A 250 kg indexer is lowered by hoist onto a milling table and has to line up with the table's T-slot at once. Two of these parts, fixed under the indexer, do the lining up; clamping bolts take the cutting forces.

Measured from the indexer's mounting face:
- Keyway in the indexer: 18 mm wide, 5 mm deep and 50 mm long over its round ends (32 mm of it straight), with an M6 thread 15 mm deep in the middle of its floor.
- Table: T-slot 28 mm wide.
- The part is moved between two mounting faces, so it must come off with a common hexagon key.
- Side play at most 0.05 mm in either slot, at the widths given.
- It gets knocks when the load lands, and lives in coolant.
- 300 a year, two for each indexer.

Two slot widths call for a stepped block: 17.98 mm wide in the keyway and 27.98 mm in the table. I mill it from flat bar in C45, harden it to 45 HRC against knocks, and grind the flanks of both steps, since they alone do the aligning.

It is 11 mm high. The narrow step rests on the keyway's floor and is 5.5 mm high, half a millimetre more than the keyway is deep. The wide step therefore never touches the mounting face, and the key always seats on its floor. That leaves 5.5 mm of the wide step in the T-slot.

With 0.02 mm of side play, a sharp-edged key doesn't drop into the T-slot at once. It lands on the table instead, and its hard corners bruise the slot's edges. So the face that enters the slot has a chamfer of 1.5 mm x 45° all round, milled before hardening. The key finds the slot from up to 1.5 mm off to either side, and 4 mm of full-width flank remain.

An M6 cap screw holds it, its 6 mm head sunk in a counterbore 7.5 mm deep, so nothing stands proud into the slot. The block is 30 mm long.

The part in build123d (millimetres):

```python
"""Table key, drawn upside down: z = 0 is its lowest face in use, 6 mm below the indexer's mounting face."""

from build123d import *

M6_SINK = 7.5
TENON_L, TENON_W, TENON_H = 30, 28, 11  # stepped table keys for T-slot 28 (ISO 299), which takes the M24 bolts
KEYWAY_W = 18
JOINT_PLAY = 0.02
LEAD_IN = 1.5  # chamfer at 45 degrees that guides the key into the T-slot
HIGH = (Align.CENTER, Align.CENTER, Align.MAX)


def bore(d, depth):
    Cylinder(d / 2, depth, align=HIGH, mode=Mode.SUBTRACT)


with BuildPart() as part:
    Box(TENON_L, TENON_W - JOINT_PLAY, TENON_H / 2, align=HIGH)
    Box(TENON_L, KEYWAY_W - JOINT_PLAY, TENON_H, align=HIGH)
    chamfer(part.faces().sort_by(Axis.Z)[-1].edges(), LEAD_IN)
    bore(6.6, TENON_H)
    bore(11, M6_SINK)

result = part.part
```
